- Holds a robot's formed face shell to the carrier of its display, out of sight. The carrier must be removable from behind.
- Datum: the head's tilt axis; heights up from it, depths forward from the shell's rear edge; mm.
- Carrier: front face 36 deep; M3 × 10 screws pass its 6 mm at heights 60 and 150, 90 to each side.
- Shell: wall 2.2; outside 107 to each side at height 42, 115 at 85, 117 at 130, domed to 220; 93 to 96 deep, rounded toward the front.
- Window: its rear edge stands 44 deep, just inside the shell.
- Face opening in the shell: 84 to each side, up to height 179.
- Load: 70 N against the brow.
- One in each head, 24 a year.

Between carrier and window there are 44 − 36 = 8 mm. The frame is 7.4 mm thick and leaves 0.6 mm, so it never pushes on the window.

Its outer edge follows the shell's curved inside with 0.1 mm for adhesive. That shape is free in a print and costly otherwise, so it is PETG, printed lying flat.

It is an arch, open at the bottom, that runs up both cheeks from height 48 and over the brow. A push on the brow thus goes into the frame along a long bonded line, and on to four screws. The inner edge stands 83 mm to each side, practically level with the face opening, so hardly any of it shows; over the brow it rises to 196 mm.

Four 4 mm holes go right through for M3 inserts. The screws have 10 − 6 = 4 mm left beyond the carrier, which is just an insert's length.

CAD program (build123d, mm):

```python
"""Face frame. Bonded into the brow and cheeks of the front shell, behind the window; the carrier is screwed to it. x runs up from the tilt axis, y across, z forward."""

import math
from functools import cache
from build123d import *

def sin(a):
    return math.sin(math.radians(a))


def cos(a):
    return math.cos(math.radians(a))


LEFT, RIGHT = SIDES = (1, -1)
GLUE = 0.1
COVER_WALL = 2.2
TIP_FLAT = 2
HEAD = dict(rows=[(-25, -73, 73, 0, 66, 48), (2, -91, 91, 0, 83, 68), (42, -107, 107, 0, 93, 86), (85, -115, 115, 0, 96, 95), (130, -117, 117, 0, 95, 97)], ends=(27, 90), full=2.5, fall=(1, 1), sunk=7)  # sunk: gives draft at the seam
WINDOW_FROM = 44
CARRIER_Z = 30
CARRIER_T = 6
CARRIER_EARS = ((60, 0, 90), (150, 0, 90))
FACE_FRAME, FACE_FRAME_T = [(48, 83), (155, 83), (178, 68), (196, 22)], 7.4  # its inner edge


def slopes(points, steps=None):
    """Tangents of the smooth curve through points: an open one with the given steps between them, or a closed one with even steps."""
    n, out = len(points), []
    for values in zip(*points):
        d = [0.0] * n
        for _ in range(22):
            for k in range(n):
                if steps:
                    near = [(i, 1 / steps[min(i, k)]) for i in (k - 1, k + 1) if 0 <= i < n]
                    d[k] = sum(w * (3 * w * (values[i] - values[k]) * (i - k) - d[i]) for i, w in near) / (2 * sum(w for _, w in near))
                else:
                    d[k] = (3 * (values[(k + 1) % n] - values[k - 1]) - d[k - 1] - d[(k + 1) % n]) / 4
        out.append(d)
    return list(zip(*out))


def meridians(rings):
    """For each place round the rings, the control points of the smooth line that runs through all of them."""
    steps = [sum(map(math.dist, a, b)) / len(a) for a, b in zip(rings, rings[1:])]
    lines = []
    for nodes in zip(*rings):
        p, d = [Vector(v) for v in nodes], [Vector(v) for v in slopes(nodes, steps)]
        lines.append([p[0]] + [v for k, h in enumerate(steps) for v in (p[k] + d[k] * h / 3, p[k + 1] - d[k + 1] * h / 3, p[k + 1])])
    return lines


def rounding(a, corner, b):
    """The control points that carry a meridian from a round a corner to b."""
    return [a + (corner - a) * 0.6, b + (corner - b) * 0.6, b]


def around(lines, row):
    return [Vector(v) for v in slopes([tuple(line[row]) for line in lines])]


def inset(lines, wall):
    """The meridians of the surface that lies one wall further in."""
    last, out = len(lines[0]) - 1, [list(line) for line in lines]
    for row in range(0, last + 1, 3):
        for line, new, across in zip(lines, out, around(lines, row)):
            new[row] = line[row] - across.cross(line[min(row + 1, last)] - line[max(row - 1, 0)]).normalized() * wall
    for line, new in zip(lines, out):
        for row in range(0, last, 3):
            a, b = new[row] - line[row], new[row + 3] - line[row + 3]
            mitre = (a + b) / (1 + a.dot(b) / wall ** 2) if wall else a
            new[row + 1], new[row + 2], _ = (p + shift for p, shift in zip(line[row + 1:], rounding(a, mitre, b)))
    return out


def net(lines):
    """The control points of the surface through the meridians, ring by ring."""
    n, rings = len(lines), []
    for row in range(len(lines[0])):
        d = around(lines, row)
        rings.append([v for j in range(n) for v in (lines[j][row], lines[j][row] + d[j] / 3, lines[(j + 1) % n][row] - d[(j + 1) % n] / 3)] + [lines[0][row]])
    return rings


def patches(rings):
    return [Face.make_bezier_surface([r[j:j + 4] for r in rings[i:i + 4]]) for i in range(0, len(rings) - 1, 3) for j in range(0, len(rings[0]) - 1, 3)]


def flat_cap(ring):
    return Face(Wire([Edge.make_bezier(*ring[j:j + 4]) for j in range(0, len(ring) - 1, 3)]))


def sewn(faces):
    solid = Solid(Shell(faces))
    return solid if solid.volume > 0 else Solid(solid.wrapped.Reversed())


@cache
def pod_lines(rows, ends, full, fall, sunk):
    """The meridians of a rounded body along X whose widest line lies sunk below Z = 0. rows: (x, y from, y to, y of the crown, height)."""
    def dome(row, next_row, depth, fall):
        middle, reach = (row[1] + row[2]) / 2, depth / abs(next_row[0] - row[0])
        for angle in (24, 47, 68, 86):
            t, f = sin(angle) ** 0.93, cos(angle) ** 0.93
            ahead = [v - (n - v) * reach * t * 0.7 for v, n in zip(row, next_row)]
            yield row[0] + math.copysign(depth * t, row[0] - next_row[0]), *(middle + (v - middle) * f for v in ahead[1:4]), math.hypot(ahead[4] * max(f ** fall, 0.08), TIP_FLAT)

    rings = []
    for x, low, high, mid, top in [*dome(rows[0], rows[1], ends[0], fall)][::-1] + [*rows, *dome(rows[-1], rows[-2], ends[1], 1)]:
        back, front = ([(x, mid + (edge - mid) * cos(a) ** (2 / full), (top + sunk) * sin(a) ** (2 / full) - sunk) for a in (0, 20, 45, 70)] for edge in (high, low))
        arch = [*back, (x, mid, top), *front[::-1]]
        rings.append(arch + [(x, y, -z - 2 * sunk) for x, y, z in arch[-2:0:-1]])
    return meridians(rings)


@cache
def pod(sizes, wall=0):
    lines = inset(pod_lines(*sizes), wall)
    for k in (0, -1):
        for line in lines:
            line[k] = Vector(lines[0][k].X, line[k].Y, line[k].Z)
    rings = net(lines)
    return sewn([flat_cap(rings[0]), *patches(rings), flat_cap(rings[-1])])


def half(form, inner, hand=1):
    """The sizes of one half of a cover (of the head, the inner is the front); hand -1 mirrors them."""
    rows = tuple((x, *sorted((hand * low, hand * high)), hand * mid, depths[not inner]) for x, low, high, mid, *depths in form["rows"])
    return rows, form["ends"], form["full"], form["fall"][not inner], form.get("sunk", 0)


def rounded(points, radius):
    """A polygon with rounded corners; radius is one for all, or one for each."""
    radii = radius if isinstance(radius, list) else [radius] * len(points)
    with BuildSketch() as sketch:
        Polygon(*points, align=None)
        for point, r in zip(points, radii):
            if r:
                fillet(sketch.vertices().sort_by_distance(point)[0], r)
    face = sketch.face()
    return face if face.normal_at().Z > 0 else -face


def mirrored(side):
    """A polygon from its half on +x."""
    return [*side, *[(-x, y) for x, y in side[::-1]]]


def block(x, y, z):
    """A box between (from, to) on each axis."""
    return Solid.make_box(x[1] - x[0], y[1] - y[0], z[1] - z[0], Plane((x[0], y[0], z[0])))


def post_spots(posts, hand=1):
    return [(x, hand * middle + side * spacing) for side in SIDES for x, middle, spacing in posts]


FRAME_SCREWS, FRAME_Z = post_spots(CARRIER_EARS), CARRIER_Z + CARRIER_T

with BuildPart() as frame:
    add(block((FACE_FRAME[0][0], 300), (-150, 150), (FRAME_Z, FRAME_Z + FACE_FRAME_T)))
    add(pod(half(HEAD, True), COVER_WALL + GLUE), mode=Mode.INTERSECT)
    with BuildSketch(Plane.XY.offset(FRAME_Z)):
        add(rounded([(x, y) for y, x in mirrored([(y, x) for x, y in FACE_FRAME])], [0, 20, 20, 20, 20, 20, 20, 0]))
        with Locations(FRAME_SCREWS):
            Circle(4 / 2)
    extrude(amount=WINDOW_FROM, mode=Mode.SUBTRACT)

result = frame.part
```
